- Ring that holds a motor's magnets and closes their magnetic circuit. Distances run forward from its seat on the rotor hub.
- Hub: spigot 84.26 mm across and 1.6 mm high, on a shoulder 85.6 mm across.
- Magnets: 42, each 5.2 mm wide, from 2.7 to 17.7 mm, their backs at 42.13 mm radius. Estimated gap field 0.85 T.
- Fixed drum outside: 89 mm bore at its ribs. Fixed bosses in front: at 18.2 mm.
- Peak torque 3.11 N m, at up to 1,944 rpm. Magnets and hub are both bonded into the ring, and the bonds carry it.
- The air gap is only 0.35 mm, so the bore must run true to the spigot.
- Dry air, 0 to 40 °C.
- 1,500 a year.

Flux from each magnet splits and returns through its neighbours, so the ring must be iron. Plain S235 will do: half a magnet's flux in the 1.85 mm wall gives 0.85 × 2.6 / 1.85 = 1.2 T, well short of saturation.

The outside is 88 mm, which leaves 0.5 mm to the drum's ribs. The 84.3 mm bore serves both the magnets and the hub's spigot. One straight bore, cut in one holding, makes the magnets as true as the seat. The length of 17.7 mm ends level with the magnets, 0.5 mm short of the bosses.

I turn it from tube, because bar would put most of the metal into chips. Both ends of the bore have 0.3 mm chamfers to lead in the hub and the magnets. Phosphate protects the steel from rust.

CAD program (OpenSCAD, mm):

```openscad
// Rotor yoke. Its seat on the hub is at z = -26.2, and +z runs forward.

$fn = 360;

LEAD_IN = 0.3;
STATOR_D = 80;
STACK_FRONT = -8.5;
AIR_GAP = 0.35;
MAGNET_T = 1.8;
MAGNET_R = STATOR_D / 2 + AIR_GAP;
YOKE_D = 88;
YOKE_BORE = 2 * (MAGNET_R + MAGNET_T);
YOKE_BACK = -26.2;
YOKE_CHAMFER = 0.2;

module half_section() {
    outside = YOKE_D / 2;
    inside = YOKE_BORE / 2;
    polygon([
        [outside - YOKE_CHAMFER, YOKE_BACK],
        [outside, YOKE_BACK + YOKE_CHAMFER],
        [outside, STACK_FRONT],
        [inside + LEAD_IN, STACK_FRONT],
        [inside, STACK_FRONT - LEAD_IN],
        [inside, YOKE_BACK + LEAD_IN],
        [inside + LEAD_IN, YOKE_BACK]
    ]);
}

module yoke() {
    rotate_extrude() half_section();
}

yoke();
```
